This body holds a half-ton bench press's ram, pinion shaft and turntable, closes the 4.9 kN between them and takes two M8 bench bolts; 5,000 a year. From the ram's axis at bench level, a 56 × 69 mm cover closes the 19 mm square ram in 10 mm ahead (M6 bolts at ±19.5 and ±28 mm about shaft height); the shaft lies 19.3 mm behind and 210 mm up, with 27 mm teeth over ±10 mm, a 27.94 mm journal towards the lever at 78 mm and a 17.94 mm one towards a collar at 32.2 mm; the 94 mm turntable rests at 49 mm, its 6 mm pin 30 mm behind. Two M6 screws, 19 mm above and below the shaft, push the ram sideways, its 8 mm stop pin, 4 mm proud behind, lands at 232 mm, and 25 mm pins drop through.

The force tries to open a C, so I put the column's widest section where the C is pulled. Grey iron, sand cast and parted on the web's plane, gives a 7 mm web, a rim behind and a flange along the throat that is 85 mm wide at its foot.

The throat is 88.5 mm behind the ram, and its foot stays 5 mm clear of the turntable's rim. Its corner with the base has a 13 mm radius and a 6° ramp, so that it runs out without a notch.

The channel is milled 19.1 mm wide from the front. The bores step from 28 to 18 mm, so the shaft goes in from the lever's side and its teeth stop on the step. A keyway 8.4 mm wide and 4.5 mm deep ends in a round that catches the stop pin.

The base is cored out, with ribs, 5.5 mm walls and a 30 mm slot for falling pins. A U-shaped wall round each bench bolt takes its pull down to the bench.

CAD program (CadQuery, mm):

```python
"""Frame."""

from math import cos, radians, sin, sqrt, tan

import cadquery as cq

M6 = 6
M6_TAP = 5
RAM = 19
RAM_Z = 67
DOWEL_D = 8
DOWEL_Z = 180
RAM_DOWN = -15
MODULE = 2
TEETH = 11
SHIFT = 0.4
PITCH_R = MODULE * TEETH / 2
RACK_LINE = RAM / 2 - MODULE
SHAFT_X = RACK_LINE + PITCH_R + SHIFT * MODULE
SHAFT_Z = 210
BORE_D = 28
SMALL_BORE_D = 18
END_PLAY = 0.4
FACE_W = 20
DRAFT, BASE_DRAFT, PANEL_DRAFT, BLEND, WEB_BLEND, ROUND = 1, 2, 15, 3, 2.5, 1.5
STOCK, BASE_STOCK = 2.5, 4  # on the machined faces of the casting
BASE_FRONT, BASE_REAR, BASE_W, BASE_H = -40, 205, 106, 47
FRONT_CORNER, REAR_CORNER = 9, 5
UNDER_Z, FRONT_FOOT, REAR_FOOT = 11, 7, 162
SEAT_Z, SEAT_END, GROOVE_W, SLOT_W = 49, 59, 20, 30
WALL, DECK, RIB_Z, RIB_END = 5.5, 8, 12, 120  # the base is hollow and ribbed underneath
MOUNT_ROOM = 19  # cored round each bench bolt, inside a U-shaped wall that takes its pull down to the bench
MOUNT_X, MOUNT_Y, MOUNT_D = 168, 30, 9.5  # for M8 bench bolts
ARCH_X, ARCH_Z, ARCH_R, RIM_W, RIM_T, WEB_T = 100, 175, 101, 12, 16, 7
THROAT, THROAT_Z, THROAT_R, COVE_R, COVE_Z = 88.5, 177, 68, 13, 48.5
TOE_L, TOE_SLOPE = 28, 6  # the cove runs out into the deck on a shallow ramp, which leaves no notch
FLANGE_T, FLANGE_W, FLANGE_ROUND, FLANGE_LEAN_UP, FLANGE_LEAN_FRONT = 7, 85, 2, 2, 14
HEAD_W, HEAD_H, HEAD_FACE, CHANNEL = 56, 69, -10, RAM + 0.1
BOSS_D, BOSS_END, BOSS_DRAFT, OIL_D, OIL_Y = 54, 41, 3, 5, 34
FAR_BOSS_D, FAR_BOSS_END, FAR_OIL_Y = 34, 32, 22
SIDE_SCREW_Z, SPOT_D, SPOT_Y = 19, 16, 26.5  # shallow spot faces leave the lock nuts proud for a spanner
KEYWAY_W, KEYWAY_DEPTH = 8.4, 4.5  # in the channel's floor; the stop pin lands in its round end
BOLT_THREAD, BOLT_DRILL = 13, 16
BOLT_Y = 19.5
BOLT_Z = 28
ANVIL_X = 30
PIN_HOLE_D = 7
BOLTS = [(y, z) for y in (-BOLT_Y, BOLT_Y) for z in (-BOLT_Z, BOLT_Z)]
SIDE_SCREWS = [(0, -SIDE_SCREW_Z), (0, SIDE_SCREW_Z)]
KEYWAY_Z = RAM_Z + RAM_DOWN + DOWEL_Z + (KEYWAY_W - DOWEL_D) / 2 - SHAFT_Z  # centre of its round end, above the shaft
HEAD_FRONT = cq.Plane(origin=(HEAD_FACE, 0, SHAFT_Z), xDir=(0, -1, 0), normal=(-1, 0, 0))
HEAD_SIDE = cq.Plane(origin=(0, SPOT_Y, SHAFT_Z), xDir=(-1, 0, 0), normal=(0, 1, 0))
SHAFT_PLANE = cq.Plane(origin=(SHAFT_X, 0, SHAFT_Z), xDir=(1, 0, 0), normal=(0, -1, 0))
DECK_MIDDLE = ((SEAT_END + BASE_REAR) / 2, BASE_H, BASE_W / 4)  # on the half frame, which lies on its side


def drilled(d, depth, thread_d, thread_depth, point=140):
    """A blind hole with the drill's point, down from z = 0, and its thread."""
    return (
        cq.Workplane("XZ")
        .polyline([(0, 0), (thread_d / 2, 0), (thread_d / 2, -thread_depth), (d / 2, -thread_depth),
                   (d / 2, -depth), (0, -depth - d / 2 / tan(radians(point / 2)))])
        .close()
        .revolve(360, (0, 0, 0), (0, 1, 0))
    )


def drafted_slot(origin, length, width, height, draft):
    """A slot along y, length between its centres, which widens upwards by the draft."""
    top = width + 2 * height * tan(radians(draft))
    return (
        cq.Workplane("XY", origin=origin)
        .slot2D(length + width, width, 90)
        .workplane(offset=height)
        .slot2D(length + top, top, 90)
        .loft()
    )


def throat(grow):
    """The round corner of the opening under the head, grown into the column: its foot, middle and top."""
    x, z, r = THROAT - THROAT_R, THROAT_Z - THROAT_R, THROAT_R + grow
    return (x + r, z), (x + r * cos(radians(45)), z + r * sin(radians(45))), (x, z + r)


def half_base():
    seat, sole, groove = SEAT_Z + BASE_STOCK, -BASE_STOCK, GROOVE_W / 2
    outline = cq.Wire.makePolygon(
        [(BASE_FRONT, sole), (FRONT_FOOT, sole), (FRONT_FOOT, UNDER_Z), (REAR_FOOT - UNDER_Z, UNDER_Z),
         (REAR_FOOT - sole, sole), (BASE_REAR, sole), (BASE_REAR, BASE_H), (SEAT_END + 1, BASE_H),
         (SEAT_END - 3, seat), (ANVIL_X + groove + 1, seat), (ANVIL_X + groove - 3, BASE_H),
         (ANVIL_X - groove + 3, BASE_H), (ANVIL_X - groove - 1, seat), (BASE_FRONT, seat)],
        close=True,
    )
    side = (
        cq.Sketch()
        .face(outline)
        .vertices(cq.selectors.BoxSelector((0, UNDER_Z - 0.1, -1), (REAR_FOOT, UNDER_Z + 0.1, 1)))
        .fillet(2 * BLEND)
        .reset()
        .vertices(cq.selectors.BoxSelector((0, BASE_H - 0.1, -1), (SEAT_END + 2, BASE_H + 0.1, 1)))
        .fillet(BLEND)
        .reset()
    )
    base = cq.Workplane("XY").placeSketch(side).extrude(BASE_W / 2, taper=BASE_DRAFT)
    base = base.faces(">Z").edges("<X").fillet(FRONT_CORNER)
    base = base.faces(">Z").edges(">X").fillet(REAR_CORNER)
    return (
        base.faces(cq.selectors.NearestToPointSelector(DECK_MIDDLE))
        .edges()
        .filter(lambda e: e.Center().z > 1 and e.Center().x > THROAT)
        .fillet(ROUND)
    )


def flange_plan(work, inset):
    """The flange's profile with its cove and toe, drawn in by inset along the throat."""
    toe, slope = THROAT - TOE_L, radians(TOE_SLOPE)
    turn = radians(90) - slope  # of the cove
    x, z, r = THROAT - COVE_R, COVE_Z + COVE_R * tan(turn / 2), COVE_R + inset
    ramp_x, ramp_z = x + r * cos(turn), z - r * sin(turn)
    foot, middle, top = throat(inset)
    outer_foot, outer_middle, outer_top = throat(FLANGE_T - inset)
    return (
        work.moveTo(toe, BASE_H - DECK)
        .lineTo(outer_foot[0], BASE_H - DECK)
        .lineTo(*outer_foot)
        .threePointArc(outer_middle, outer_top)
        .lineTo(*top)
        .threePointArc(middle, foot)
        .lineTo(x + r, z)
        .threePointArc((x + r * cos(turn / 2), z - r * sin(turn / 2)), (ramp_x, ramp_z))
        .lineTo(toe, ramp_z - (ramp_x - toe) * tan(slope))
        .close()
    )


def half_flange():
    """The flange along the throat, which narrows from the base to the head."""
    lean = (-tan(radians(FLANGE_LEAN_FRONT)), tan(radians(FLANGE_LEAN_UP)), 1)
    edge = cq.Plane(origin=(THROAT + FLANGE_T / 2, BASE_H, FLANGE_W / 2), normal=lean)
    height = BASE_W / 2
    plan = flange_plan(cq.Workplane("XY"), 0).workplane(offset=height)
    flange = (
        flange_plan(plan, height * tan(radians(DRAFT)))
        .loft()
        .cut(cq.Workplane(edge).rect(4 * THROAT_Z, 4 * THROAT_Z).extrude(BASE_W))
    )
    return flange.faces(">Z").edges().filter(lambda e: e.Length() > 2 * FLANGE_T).fillet(FLANGE_ROUND)


def half_head():
    front, r = HEAD_FACE - STOCK, HEAD_H / 2
    return (
        cq.Workplane("XY")
        .moveTo(front, SHAFT_Z - r)
        .lineTo(SHAFT_X, SHAFT_Z - r)
        .threePointArc((SHAFT_X + r, SHAFT_Z), (SHAFT_X, SHAFT_Z + r))
        .lineTo(front, SHAFT_Z + r)
        .close()
        .extrude(HEAD_W / 2, taper=DRAFT)
        .faces(">Z")
        .edges("not <X")
        .fillet(ROUND)
    )


def half_frame():
    foot, middle, top = throat(FLANGE_T / 2)
    rim_end = ARCH_Z + sqrt(ARCH_R**2 - (ARCH_X - top[0]) ** 2)
    half = (
        cq.Workplane("XY")
        .moveTo(foot[0], BASE_H - DECK)
        .lineTo(ARCH_X + ARCH_R, BASE_H - DECK)
        .lineTo(ARCH_X + ARCH_R, ARCH_Z)
        .threePointArc((ARCH_X, ARCH_Z + ARCH_R), (top[0], rim_end))
        .lineTo(*top)
        .threePointArc(middle, foot)
        .close()
        .extrude(RIM_T / 2, taper=BASE_DRAFT)
    )
    half = half.cut(drafted_slot((ARCH_X, ARCH_Z / 2, WEB_T / 2), ARCH_Z, 2 * (ARCH_R - RIM_W), RIM_T, PANEL_DRAFT))
    half = half.edges(">Z").filter(lambda e: e.Length() > 2 * RIM_W).fillet(ROUND)
    half = half.union(half_head()).union(half_flange())

    def inside_corner(e):
        """Round the web's panel, and where the rim's top meets the head."""
        c = e.Center()
        on_web = abs(c.z - WEB_T / 2) < 0.01 and c.y > BASE_H
        on_rim = abs(c.z - RIM_T / 2) < 0.01 and c.y > BASE_H and c.x < SHAFT_X + HEAD_H / 2
        return on_web or on_rim

    half = half.edges().filter(inside_corner).fillet(WEB_BLEND)
    return (
        half.union(half_base())
        .faces(cq.selectors.NearestToPointSelector(DECK_MIDDLE))
        .edges(cq.selectors.BoxSelector((SEAT_END + 2 * BLEND, 0, 0.1),
                                        (BASE_REAR - BLEND, BASE_H + 1, BASE_W / 2 - 2 * BLEND)))
        .fillet(BLEND)
    )


def solid_frame():
    """The frame's outside as cast, with stock on feet, seat, head face and bosses."""
    frame = half_frame().rotate((0, 0, 0), (1, 0, 0), 90).mirror("XZ", union=True)
    for side, d, end in ((1, BOSS_D, BOSS_END), (-1, FAR_BOSS_D, FAR_BOSS_END)):
        height = end + STOCK - HEAD_W / 2
        y = -side * HEAD_W / 2
        boss = cq.Solid.makeCone(d / 2, d / 2 - height * tan(radians(BOSS_DRAFT)), height,
                                 cq.Vector(SHAFT_X, y, SHAFT_Z), cq.Vector(0, -side, 0))
        frame = (
            frame.union(cq.Workplane(obj=boss))
            .edges("%CIRCLE")
            .filter(lambda e: abs(e.Center().y - y) < 0.01 and abs(e.radius() - d / 2) < 0.01)
            .fillet(WEB_BLEND)
        )
    return frame


def base_pocket(reach):
    """The room under the base, which runs on by reach below the feet."""
    front, rear, side = BASE_FRONT + WALL, BASE_REAR - WALL, BASE_W / 2 - WALL
    lean = side * tan(radians(BASE_DRAFT))
    outline = cq.Wire.makePolygon(
        [(front, 0), (front + lean, -side), (rear - lean, -side), (rear, 0), (rear - lean, side), (front + lean, side)],
        close=True,
    )
    plan = cq.Sketch().face(outline).vertices("<Y or >Y").fillet(WALL).reset()
    pocket = cq.Workplane("XY").placeSketch(plan).extrude(BASE_H - DECK - 1, taper=DRAFT)
    return pocket.union(cq.Workplane("XY").placeSketch(plan).extrude(-reach))


def rib_plan(work, grow):
    """The two ribs and the wall round the front slot, grown all round."""
    side, inside = SLOT_W / 2 + WALL + grow, SLOT_W / 2 - grow
    middle, end = (SLOT_W + WALL) / 2, RIB_END - WALL / 2
    root = sqrt(side**2 - inside**2)
    return (
        work.moveTo(BASE_FRONT, -side)
        .lineTo(end, -side)
        .threePointArc((RIB_END + grow, -middle), (end, -inside))
        .lineTo(root, -inside)
        .threePointArc((side, 0), (root, inside))
        .lineTo(end, inside)
        .threePointArc((RIB_END + grow, middle), (end, side))
        .lineTo(BASE_FRONT, side)
        .close()
    )


def base_core(reach):
    """The pocket, less two ribs and the walls round the slot and the bench bolts, which step up ahead of the rear feet; and the front slot."""
    pocket = base_pocket(reach)
    relief = (
        cq.Workplane("XY", origin=(REAR_FOOT + BLEND - MOUNT_ROOM - WALL, 0, UNDER_Z + BLEND - BASE_H))
        .box(MOUNT_ROOM + WALL, 2 * BASE_W, BASE_H, centered=(False, True, False))
        .edges("|Y")
        .fillet(BLEND)
        .intersect(pocket)
    )
    core = pocket
    for y in (-MOUNT_Y, MOUNT_Y):
        origin = (MOUNT_X, 2 * y, -STOCK)
        wall = drafted_slot(origin, 2 * MOUNT_Y, MOUNT_ROOM + 2 * WALL, BASE_H, DRAFT)
        core = core.cut(wall.cut(drafted_slot(origin, 2 * MOUNT_Y, MOUNT_ROOM, BASE_H, -DRAFT)))
    ribs = rib_plan(cq.Workplane("XY", origin=(0, 0, RIB_Z)), 0).workplane(offset=BASE_H)
    core = core.cut(rib_plan(ribs, BASE_H * tan(radians(DRAFT))).loft())

    def joint(e):
        """Upright, where a wall or rib meets the side or front of the pocket."""
        c = e.Center()
        at_side = abs(c.y) > BASE_W / 2 - 2 * WALL and abs(c.x - MOUNT_X) < MOUNT_ROOM
        at_front = c.x < BASE_FRONT + 2 * WALL and abs(c.y) < SLOT_W and c.z > RIB_Z
        return abs(e.tangentAt(0.5).z) > 0.9 and (at_side or at_front)

    core = core.edges().filter(joint).fillet(BLEND)
    core = core.faces(">Z").edges().fillet(WEB_BLEND)
    slot = (
        cq.Workplane("XY", origin=(BASE_FRONT, 0, -reach))
        .slot2D(-2 * BASE_FRONT + SLOT_W, SLOT_W)
        .extrude(SEAT_Z + 2 * reach)
    )
    return core.union(relief).union(slot)


casting, pocket, core = solid_frame(), base_pocket(2 * BASE_STOCK), base_core(2 * BASE_STOCK)
frame = casting.union(pocket).cut(core)

# feet and seat
frame = frame.cut(
    cq.Workplane("XY", origin=(0, 0, -4 * BASE_STOCK))
    .box(4 * BASE_REAR, 2 * BASE_W, 4 * BASE_STOCK, centered=(True, True, False))
)
frame = frame.cut(
    cq.Workplane("XY", origin=(BASE_FRONT, 0, SEAT_Z))
    .box(2 * (SEAT_END + BLEND - BASE_FRONT), 2 * BASE_W, 2 * BASE_STOCK, centered=(True, True, False))
)
frame = frame.cut(
    cq.Workplane("XY").pushPoints([(MOUNT_X, MOUNT_Y), (MOUNT_X, -MOUNT_Y)]).circle(MOUNT_D / 2).extrude(SEAT_Z)
)
frame = frame.cut(cq.Workplane("XY").center(ANVIL_X, 0).circle(PIN_HOLE_D / 2).extrude(SEAT_Z))

# head face, channel, bolt holes and keyway
frame = frame.cut(cq.Workplane(HEAD_FRONT).rect(2 * HEAD_W, 2 * HEAD_H).extrude(2 * STOCK))
frame = frame.cut(cq.Workplane(HEAD_FRONT).rect(CHANNEL, 2 * HEAD_H).extrude(HEAD_FACE - CHANNEL / 2))
bolt_hole = drilled(M6_TAP, BOLT_DRILL, M6, BOLT_THREAD).val()
frame = frame.cut(cq.Workplane(HEAD_FRONT).pushPoints(BOLTS).eachpoint(lambda loc: bolt_hole.moved(loc), True))
frame = frame.cut(
    cq.Workplane(HEAD_FRONT)
    .center(0, HEAD_H / 2)
    .slot2D(2 * (HEAD_H / 2 - KEYWAY_Z) + KEYWAY_W, KEYWAY_W, 90)
    .extrude(HEAD_FACE - CHANNEL / 2 - KEYWAY_DEPTH)
)

# bosses and bore
boss_face = cq.Workplane(SHAFT_PLANE).workplane(offset=BOSS_END)
frame = frame.cut(boss_face.circle(BOSS_D / 2).extrude(2 * STOCK))
frame = frame.copyWorkplane(cq.Workplane(SHAFT_PLANE).workplane(offset=BOSS_END)).cboreHole(
    SMALL_BORE_D, BORE_D, BOSS_END + (FACE_W + END_PLAY) / 2
)
frame = frame.cut(
    cq.Workplane(SHAFT_PLANE).workplane(offset=-FAR_BOSS_END).circle(FAR_BOSS_D / 2).extrude(-2 * STOCK)
)

# side screws and oil holes
frame = frame.cut(cq.Workplane(HEAD_SIDE).pushPoints(SIDE_SCREWS).circle(SPOT_D / 2).extrude(4 * STOCK))
frame = frame.cut(cq.Workplane(HEAD_SIDE).pushPoints(SIDE_SCREWS).circle(M6 / 2).extrude(-SPOT_Y))
frame = frame.cut(
    cq.Workplane("XY", origin=(SHAFT_X, 0, SHAFT_Z))
    .pushPoints([(0, -OIL_Y), (0, FAR_OIL_Y)])
    .circle(OIL_D / 2)
    .extrude(BOSS_D)
)

result = frame
```
